An elastic cord, 4 mm thick, runs down the outside of a prosthetic upper arm and takes a little of its weight. Design the anchor for its ends; the same piece must serve at both.

At the top the cord is hooked to a flat aluminium wall, 5 mm thick, with an M4 thread right through. At the bottom it is hooked to a tube of 25 mm outside diameter. There a plain 4.2 mm hole passes the 1 mm tube wall, and the M4 thread begins in the steel spigot behind it. The cord pulls across the hole's axis; allow 50 N. It must not slip off when it slackens, and it is unhooked for service. Two are needed a year.

One turned stainless pin suits both places. Its M4 thread starts 1.2 mm below the seating face. The 3 mm undercut above it passes the plain hole in the tube wall, and lets the flange pull down fully on the flat wall too.

The flange is 8 mm across and 3 mm thick, which holds the cord off the surface. Above it is a groove 5 mm wide and 4.5 mm in diameter, with room for the 4 mm cord, and an 8 mm head keeps a slack loop from slipping off. The head's edge is bevelled.

The pin must be screwed down tight, and a plain round flange and head would give a spanner or screwdriver no hold. So the flange has two milled flats, 7 mm apart, over its full 3 mm of thickness, for a 7 mm spanner. It goes on from the side, before the cord is hooked on.

The cord pulls 5.5 mm above the face. Even if the flange gave no support, the 3 mm neck would see 50 × (5.5 + 1.2) / 2.65 = 126 MPa at its lower end, well within this steel.

CAD program (CadQuery, mm):

```python
"""Cord post."""

import cadquery as cq


def half_section(outer, inner=None):
    """Half section of a turned piece. Both profiles are (diameter, z), from the same end."""
    inner = inner or [(0, outer[0][1]), (0, outer[-1][1])]
    points = [(d / 2, z) for d, z in [*outer, *inner[::-1]]]
    return cq.Workplane("XZ").polyline(points).close()


CORD_POST_OUT = [(3.1, -6), (4, -5.5), (4, -1.2), (3, -1.2), (3, 0), (8, 0), (8, 3), (4.5, 3), (4.5, 8), (8, 8), (8, 9), (7, 9.5)]
CORD_POST_FLATS = 7  # across the flange, for a spanner

post = half_section(CORD_POST_OUT).revolve(360, (0, 0), (0, 1))
flats = (
    cq.Workplane("XY", origin=(0, 0, 1.5))
    .pushPoints([(0, side * (CORD_POST_FLATS / 2 + 1)) for side in (-1, 1)])
    .box(10, 2, 4)
)

result = post.cut(flats)
```
